This piece holds a rotary table's pinion and lets its distance from the wheel be set; 400 a year. Heights are from the reducer's joint face, on the pinion axis. The reducer has a 49.9 pilot 5.5 high and four M5 screws on a 68 circle. A clamp collar, sweeping 39 across, turns at 6.7 to 16.7; its M4 screw, 13 off the axis, needs a hex key from outside. The pinion, 13.9 over its teeth, runs in a 17×30×7 bearing at 18.5 to 25.5, a 15×23×3 seal from 25.8 and an 8×12×10 needle cup from 49. The wheel, 94.3 across, lies 52.5 away at 37 to 48. A base plate at 32.5 has a slot 32 wide toward the wheel, and four M5 screws come down through it at 24 from the axis away from the wheel and 4 toward it, 25 to the front and to the back. Above the wheel, a fixed wall stands 8.5 from the axis. Tooth load reaches 985 N.

Both pinion bearings belong in one piece, so that the shaft stays straight when the mesh is set. I mill it from 6061-T6 square bar, 60 wide, and cut the pilot, bearing seats and seal seat in one set-up.

Above the 32.5 high block stands a round nose of 31.96, a sliding fit in the slot. It must surround the pinion yet let the wheel in, so it is cut to a flat 4.5 from the axis from 36.5 to 49. Above the wheel the flat moves out to 8, which leaves metal round the needle cup's seat and still clears the fixed wall by 0.5. That seat is bored to 11.97, because a thin drawn cup needs a tight hole in aluminium.

A 42 mm chamber gives the collar room to turn. Two 8 mm holes, front and back, lead into it, and the front one meets the clamp screw. M5 threads are 13 deep below and 11.5 above.

The part in CadQuery (millimetres):

```python
"""Spacer."""

from math import cos, dist, radians, sin
import cadquery as cq

LEAD, EDGE = 0.5, 0.3  # lead-in chamfer, broken edge
SLIP = 0.04
PITCH = {3: 0.5, 4: 0.7, 5: 0.8, 6: 1}  # ISO metric coarse
CROSS_ROLLER = (50, 80, 13)  # RB5013, clearance C0, running accuracy P5
B6903 = (17, 30, 7)
TIP_NEEDLES = (8, 12, 10)
PINION_SEAL = (15, 23, 3)
ADAPTER_H = 32.5
BODY_H = 33.5
FLANGE_H = 17.5
SPACER_H = 32.5
BASE_H = 12
HOUSING_H = 26.5
Z_BODY = ADAPTER_H
Z_FLANGE = Z_BODY + BODY_H
Z_SPACER = Z_FLANGE + FLANGE_H
Z_BASE = Z_SPACER + SPACER_H
Z_HOUSING = Z_BASE + BASE_H
Z_TOP = Z_HOUSING + HOUSING_H
WHEEL_W = 11
PINION_W = 11.5
CORNER_D = 80
PILOT_D = 50
ACCESS_D = 8  # holes for the key that tightens the clamps
ACCESS_Z = 11
SPACER_ACCESS_X = 13
FLANGE_PCD = 68
FLANGE_THREAD = 13
SPACER_W = 60
SPACER_PILOT_H = 6
COLLAR_ROOM_D = 42
COLLAR_ROOM_H = 17.5
PINION_ROOM_D = 18
NOSE_D = 32
WINDOW_X, CAP_X = 4.5, 8  # flats of the nose, beside the wheel and above it
TIP_SEAT_D = TIP_NEEDLES[1] - 0.03  # R6, as a drawn cup needs in aluminium
SPACER_SCREWS = [(x, y) for x in (-24, 4) for y in (-25, 25)]  # they come down through the base plate
SPACER_THREAD = 11.5
Z_PINION_BEARING = 102
Z_PINION_SEAL = Z_PINION_BEARING + B6903[2] + EDGE
RUNNING_GAP = 0.5  # round the wheel and the spacer's nose
SHOULDER_T = 3
RETAINER_T = CROSS_ROLLER[2] / 2
Z_RETAINER = Z_TOP - RETAINER_T
Z_MAIN_BEARING = Z_RETAINER - CROSS_ROLLER[2]
CAVITY_H = Z_MAIN_BEARING - SHOULDER_T - Z_HOUSING
Z_WHEEL = Z_HOUSING + CAVITY_H - RUNNING_GAP - WHEEL_W
BASE_FLOOR = Z_WHEEL - RUNNING_GAP - Z_BASE
Z_TIP_BEARING = Z_WHEEL + PINION_W + RUNNING_GAP
Z_NOSE = Z_TIP_BEARING + TIP_NEEDLES[2]


def polar(r, angle):
    return r * cos(radians(angle)), r * sin(radians(angle))


def ring_of(pcd, count, first=0):
    return [polar(pcd / 2, first + 360 * k / count) for k in range(count)]


FLANGE_HOLES = ring_of(FLANGE_PCD, 4, 45)


def core_depth(size, thread):
    """A blind thread's core hole runs three pitches further."""
    return thread + 3 * PITCH[size]


def tapped(part, points, z, size, thread, way):
    """Blind threads from height z, upwards (way 1) or downwards (way -1)."""
    mouths = cq.Workplane("XY", origin=(0, 0, z)).pushPoints(points)
    threads = mouths.circle(size / 2).extrude(way * thread, combine=False)
    mouths = cq.Workplane("XY", origin=(0, 0, z)).pushPoints(points)
    cores = mouths.circle((size - PITCH[size]) / 2).extrude(way * core_depth(size, thread), combine=False)
    return part.cut(threads).cut(cores)


def chamfered(corners):
    """The points (diameter, z) of a half section whose corners are (diameter, z) or (diameter, z, chamfer)."""
    points = []
    for k, (d, z, *size) in enumerate(corners):
        for other in (corners[k - 1], corners[(k + 1) % len(corners)]) if size else ():
            share = size[0] / dist((d / 2, z), (other[0] / 2, other[1]))
            points.append((d + (other[0] - d) * share, z + (other[1] - z) * share))
        if not size:
            points.append((d, z))
    return points


def half_section(corners):
    return cq.Workplane("XZ").polyline([(d / 2, z) for d, z in chamfered(corners)]).close()


def access_holes(width, x, z):
    """The two key holes in a square block: in front at x, behind at -x."""
    return [
        cq.Workplane("XZ", origin=(side * x, -side * width / 2, z)).circle(ACCESS_D / 2).extrude(-side * width / 2)
        for side in (1, -1)
    ]


SPACER_SHOULDER, SPACER_SEAL = Z_PINION_BEARING + B6903[2] - Z_SPACER, Z_PINION_SEAL + PINION_SEAL[2] - Z_SPACER
WINDOW_FROM, WINDOW_TO, NOSE_TOP = SPACER_H + BASE_FLOOR, Z_TIP_BEARING - Z_SPACER, Z_NOSE - Z_SPACER
SPACER_SECTION = [
    (PILOT_D, 0, LEAD), (CORNER_D, 0), (CORNER_D, SPACER_H), (NOSE_D - SLIP, SPACER_H), (NOSE_D - SLIP, NOSE_TOP, LEAD), (TIP_SEAT_D, NOSE_TOP, EDGE),
    (TIP_SEAT_D, WINDOW_TO), (PINION_ROOM_D, WINDOW_TO), (PINION_ROOM_D, SPACER_SEAL), (PINION_SEAL[1], SPACER_SEAL), (PINION_SEAL[1], SPACER_SHOULDER, EDGE),
    (B6903[1], SPACER_SHOULDER), (B6903[1], COLLAR_ROOM_H, LEAD), (COLLAR_ROOM_D, COLLAR_ROOM_H), (COLLAR_ROOM_D, SPACER_PILOT_H), (PILOT_D, SPACER_PILOT_H)]

spacer = half_section(SPACER_SECTION).revolve(360, (0, 0, 0), (0, 1, 0))
spacer = spacer.intersect(cq.Workplane("XY").box(SPACER_W, SPACER_W, NOSE_TOP, centered=(True, True, False)))
for x, low, high in ((WINDOW_X, WINDOW_FROM, WINDOW_TO), (CAP_X, WINDOW_TO, NOSE_TOP)):
    window = cq.Workplane("XY", origin=(x + NOSE_D / 2, 0, low)).box(NOSE_D, NOSE_D, high - low, centered=(True, True, False))
    spacer = spacer.cut(window)
spacer = tapped(spacer, FLANGE_HOLES, 0, 5, FLANGE_THREAD, 1)
spacer = tapped(spacer, SPACER_SCREWS, SPACER_H, 5, SPACER_THREAD, -1)
for hole in access_holes(SPACER_W, -SPACER_ACCESS_X, ACCESS_Z):
    spacer = spacer.cut(hole)

result = spacer
```
